Design the small spindle that turns a glass code disc in a 20-bit encoder. Distances run rearward from the encoder's mounting seat.

It is driven through a plastic coupling whose slot is 2.94 mm wide, to grip a 3 mm tongue without play, 9 mm long and 3.5 mm deep, with its floor at 1.4 mm. Motor and encoder shift along the axis by a few tenths, and the spindle must not touch that floor. Two ball bearings with 8 mm bores sit at 6 to 11 and 15 to 20 mm, with a loose spacer between their inner rings. Those inner rings are 10.6 mm across, and the rear one needs a stop. The bearings' carrier ends at 22 mm, with a 13.5 mm opening.

The disc is 30 mm across and 1 mm thick, with a 6 mm bore. It is glued on with its front face at 24 mm. Run-out of the disc spoils the reading, and so would rust dust. Two read heads, on opposite sides of the disc, cancel the error from what run-out is left. Torque is only bearing drag. 20,000 a year.

Run-out decides this part, so I want the journal and the disc's peg ground in one holding. It is turned from 303 stainless bar, which cuts cleanly and sheds no rust near the optics.

The journal is 8.004 mm, a light press in the bearings, and runs straight through both. A 10 mm shoulder stops the rear one: it stays within the 10.6 mm inner ring and so can't rub the seal. The same 10 mm passes the carrier's opening.

Behind the carrier the spindle widens to a table of 16 mm, 1.5 mm thick, which gives the glass a broad, flat glue face. The peg is 5.98 mm, leaving 0.02 mm for adhesive.

In front, two flats leave a tongue 3 mm wide and 3.5 mm long, with lead-ins at its tip. The plastic slot grips it by 0.06 mm, so the drive has no play. The tip stands at 1.8 mm, 0.4 mm short of the slot's floor, for the axial shift.

The model, in build123d:

```python
"""Encoder spindle."""

from build123d import *

FRONT_L = 55.5
RING_L = 20
HOUSING_L = 49
RING_AT = FRONT_L
HOUSING_AT = RING_AT + RING_L
REAR_AT = HOUSING_AT + HOUSING_L
LEAD_IN = 0.5
BOND_GAP = 0.02  # on the diameter of a bonded seat
SMALL_BEARING = (8, 10.6, 16, 5)  # 688
SMALL_K5 = 0.004
TAIL_D, TONGUE_AT, TONGUE_W, TONGUE_L = 8, 158, 3, 3.5
MODULE_SEAT = 37.5
MODULE_AT = REAR_AT + MODULE_SEAT
SMALL_BEARING_AT = 6
SPACER = (8.1, 10, 4)
CROSS_WEB = 1.5
CROSS_L = 2 * TONGUE_L + CROSS_WEB
CROSS_PLAY = 0.4
TABLE_D = 16
TABLE_T = 1.5
DISC_AT = 24
DISC_BORE_D = 6
DISC_T = 1


def half_section(points, blends=None):
    """A profile of (radius, z) to revolve about z; blends gives corner radii by the corner's number."""
    with BuildSketch(Plane.XZ) as profile:
        with BuildLine():
            Polyline(*points, close=True)
        make_face()
        for k, radius in (blends or {}).items():
            fillet(profile.vertices().sort_by_distance((*points[k], 0))[0], radius)
    return profile.sketch


def tongue_cheeks(tip, way):
    """What is milled off both sides of a tongue, with the lead-in at its tip; way leads from the tip to the root."""
    half, root = TONGUE_W / 2, tip + way * TONGUE_L
    cheek = half_section([(half - LEAD_IN, tip), (half, tip + way * LEAD_IN), (half, root), (TAIL_D, root), (TAIL_D, tip)])
    with BuildPart() as cheeks:
        extrude(cheek, TAIL_D, both=True)
        mirror(about=Plane.YZ)
    return cheeks.part


SPACER_AT = SMALL_BEARING_AT + SMALL_BEARING[3]
SMALL_BEARINGS_AT = (SMALL_BEARING_AT, SPACER_AT + SPACER[2])
CARRIER_LIP_AT = SMALL_BEARINGS_AT[1] + SMALL_BEARING[3]
SPINDLE_FROM = TONGUE_AT + CROSS_L + 2 * CROSS_PLAY - TONGUE_L - MODULE_AT
SPINDLE_R = (SMALL_BEARING[0] + SMALL_K5) / 2
SPINDLE_FRONT = [(SPINDLE_R - LEAD_IN, SPINDLE_FROM), (SPINDLE_R, SPINDLE_FROM + LEAD_IN), (SPINDLE_R, CARRIER_LIP_AT), (SPACER[1] / 2, CARRIER_LIP_AT), (SPACER[1] / 2, DISC_AT - TABLE_T),
                 (TABLE_D / 2, DISC_AT - TABLE_T), (TABLE_D / 2, DISC_AT)]
PEG_R = (DISC_BORE_D - BOND_GAP) / 2  # ground in one holding with the journal; two opposite read heads cancel what run-out is left
SPINDLE_PEG = [(PEG_R, DISC_AT), (PEG_R, DISC_AT + DISC_T), (PEG_R - 0.3, DISC_AT + DISC_T + 0.3)]

with BuildPart() as spindle:
    revolve(half_section([(0, SPINDLE_FROM), *SPINDLE_FRONT, *SPINDLE_PEG, (0, SPINDLE_PEG[-1][1])]), Axis.Z)
    add(tongue_cheeks(SPINDLE_FROM, 1), mode=Mode.SUBTRACT)

result = spindle.part
```
